The left half of the hood on a robot's column covers the lift's drive, meets its right half on the centre plane, and is needed 120 times a year. From the upper pulley's axis and that plane: a 70 mm motor lies across, 84 mm behind and 10 mm down, with its brake reaching 55 mm out and the brake's screw heads 58 mm; the brake's 6 mm release rod, 43 mm out, points rearward, dips 7° and swings 8° inward. The rod carries a 16 mm knob, and is screwed in after the hood is on. The column below is 26 mm half-wide at its front, 48 mm ahead, and 59 mm from 56 mm behind; M3 fixings are 32 mm ahead and 30 mm up on a plate 26 mm out, and 63 mm behind and 66 mm down on the column's side. A hose rises through the front within 19 mm of the plane, and the 60 W motor needs air.

A closed, curved shell with posts inside would need an expensive mould, and 120 a year don't repay one. I print it in ABS, lying on its flat side with supports.

The wall is 2.5 mm and follows the column's section with 0.5 mm of gap, so the hood is 62 mm half-wide and leaves 4.5 mm beside the brake and 1.5 mm beside its screw heads. The lower edge rises toward the rear, from 145 mm below the axis at the front to 49 mm.

A deep post reaches in to the plate, so a short M3 screw clamps 3 mm of plastic there; a small pad takes the second screw on the column. The front is open for 19 mm beside the seam, where the hose passes. Fourteen rows of slots, 4.5 mm high, let the motor's heat out. In the back, a 9 mm slot with 5.5 mm of stroke gives the release rod 1.5 mm all round at the outer face; as the rod dips, 1.2 mm is left above it at the inner face.

The part in CadQuery (millimetres):

```python
"""Left head cover."""

import math
import cadquery as cq

CLEAR = {2: 2.4, 2.5: 2.9, 3: 3.4, 4: 4.5, 5: 5.5, 6: 6.6, 8: 9}
COUNTERBORE = {2.5: 5, 3: 6, 4: 8, 5: 9.5, 6: 11, 8: 14}
SPINE_W = 40
SPINE_REAR = 118
PULLEY_Y = 48
IDLER_Z = 30
LIFT_SPAN = 810
COVER_LINE = [(19, 0), (26, 0), (38, 20), (59, 104), (59, 120)]
COVER_SCREW_Y = 111
HEAD_SCREW_Z = 774
REAR_T = 2
REAR_Y = SPINE_REAR + REAR_T
HEAD_Z = IDLER_Z + LIFT_SPAN
HEAD_PLATE_T = 6
LIFT_STAGE = (80, 16)
LIFT_STAGE_BELT = 108
LIFT_STAGE_DIP = 7
LIFT_MOTOR_L = 34
LIFT_SPACER = 12
RELEASE_Z = 17
RELEASE_SWING = 8
RELEASE_SLOT = 9
HEAD_WALL, HEAD_GAP, HEAD_REAR_LINE = 2.5, 0.5, [(59, 161), (52, 168), (0, 168)]
HEAD_CROWN, HEAD_CHIN = [(-51, 46), (20, 47), (123, 28)], [(-51, -145), (-26, -145), (68, -74), (123, -49)]
HEAD_FRONT_SCREW = (-32, 30)
HEAD_VENTS, HEAD_VENT_PITCH, HEAD_VENT_H, HEAD_VENT_TOP, HEAD_VENT_Y = [(8, 70)] + [(0, 70)] * 9 + [(0, 65), (0, 47), (0, 31), (0, 15)], 10.6, 4.5, 26, -28


def inset(line, depth):
    """The line moved to its left, with mitred corners."""
    ways = [(cq.Vector(*b) - cq.Vector(*a)).normalized() for a, b in zip(line, line[1:])]
    lefts = [cq.Vector(-w.y, w.x) for w in (ways[0], *ways, ways[-1])]
    moves = [(a + b) * (depth / (1 + a.dot(b))) for a, b in zip(lefts, lefts[1:])]
    return [(p[0] + m.x, p[1] + m.y) for p, m in zip(line, moves)]


def pitch_r(teeth, pitch):
    return teeth * pitch / (2 * math.pi)


def centres(first, second, belt, pitch):
    """Distance between two pulleys under a belt of so many teeth."""
    step, span = pitch_r(first - second, pitch), belt * pitch / 2
    for _ in range(30):
        lean = math.asin(step / span)
        span = (pitch * (belt - (first + second) / 2) / 2 - step * lean) / math.cos(lean)
    return span


LIFT_REACH = centres(*LIFT_STAGE, LIFT_STAGE_BELT, 3)
LIFT_MOTOR_AT = (
    LIFT_REACH * math.cos(math.radians(LIFT_STAGE_DIP)),
    -LIFT_REACH * math.sin(math.radians(LIFT_STAGE_DIP)),
)


def column(line, height):
    """A prism on the line, which is measured from the front of the spine."""
    points = [(x, y - PULLEY_Y) for x, y in line]
    return cq.Workplane("XY", origin=(0, 0, -200)).polyline(points).close().extrude(height)


def head_body(wall):
    """The right half of the head, less wall; with a wall it is open at the seam."""
    line = inset([(-10, 0), *COVER_LINE[1:4], *HEAD_REAR_LINE[:2], (-10, HEAD_REAR_LINE[2][1])], wall - HEAD_WALL - HEAD_GAP)
    (a, b, c), chin = [(y, z - wall) for y, z in HEAD_CROWN], [(y, z + 1.2 * wall) for y, z in HEAD_CHIN]
    side = (
        cq.Workplane("YZ")
        .moveTo(*a)
        .threePointArc(b, c)
        .polyline(chin[::-1], includeCurrent=True)
        .close()
        .extrude(80, both=True)
    )
    return column(line, 300).intersect(side)


def make_right_head_cover():
    cover = (
        head_body(0)
        .edges()
        .filter(lambda e: e.Center().z > HEAD_CROWN[2][1] - 1 and e.Center().x > 24 and e.Center().y > -49)
        .fillet(2)
        .cut(head_body(HEAD_WALL))
        .cut(column(inset([(-10, 0), *COVER_LINE[1:], (-10, REAR_Y)], -HEAD_GAP), 160))
    )
    belt_way = (
        cq.Workplane("XY", origin=(0, -PULLEY_Y, HEAD_CROWN[0][1] - HEAD_WALL))
        .rect(2 * COVER_LINE[0][0], 10)
        .extrude(-300)
    )
    beyond_seam = cq.Workplane("YZ").rect(400, 400).extrude(-20)
    cover = cover.cut(belt_way).cut(beyond_seam)

    for row, (start, end) in enumerate(HEAD_VENTS):
        vent = (
            cq.Workplane("YZ")
            .center(HEAD_VENT_Y + (start + end) / 2, HEAD_VENT_TOP - row * HEAD_VENT_PITCH)
            .slot2D(end - start, HEAD_VENT_H)
            .extrude(80)
        )
        cover = cover.cut(vent)

    post = (SPINE_W / 2 + HEAD_PLATE_T, *HEAD_FRONT_SCREW)
    cover = cover.union(cq.Workplane("YZ", origin=post).circle(5).extrude(30).intersect(head_body(1)))
    cover = (
        cover.copyWorkplane(cq.Workplane("YZ", origin=(post[0] + 33, 0, 0)))
        .pushPoints([HEAD_FRONT_SCREW])
        .cboreHole(CLEAR[3], COUNTERBORE[3], 30, 33)
    )

    pad = cq.Workplane("YZ", origin=(COVER_LINE[-1][0], COVER_SCREW_Y - PULLEY_Y, HEAD_SCREW_Z - HEAD_Z))
    return cover.union(pad.circle(5).extrude(HEAD_GAP + 1)).cut(pad.circle(CLEAR[3] / 2).extrude(5))


def make_left_head_cover():
    """The brake's handle passes through a slot in its back"""
    rear = HEAD_REAR_LINE[2][1] + HEAD_GAP + HEAD_WALL - PULLEY_Y
    out, dip = rear - LIFT_MOTOR_AT[0], math.tan(math.radians(LIFT_STAGE_DIP))
    rest, stroke = SPINE_W / 2 - LIFT_SPACER - LIFT_MOTOR_L - RELEASE_Z, out * math.tan(math.radians(RELEASE_SWING))
    slot = (
        cq.Workplane("XZ", origin=(rest + stroke / 2, rear, LIFT_MOTOR_AT[1] - out * dip))
        .slot2D(stroke + RELEASE_SLOT, RELEASE_SLOT)
        .extrude(2 * HEAD_WALL)
    )
    return make_right_head_cover().mirror("YZ").cut(slot)


result = make_left_head_cover()
```
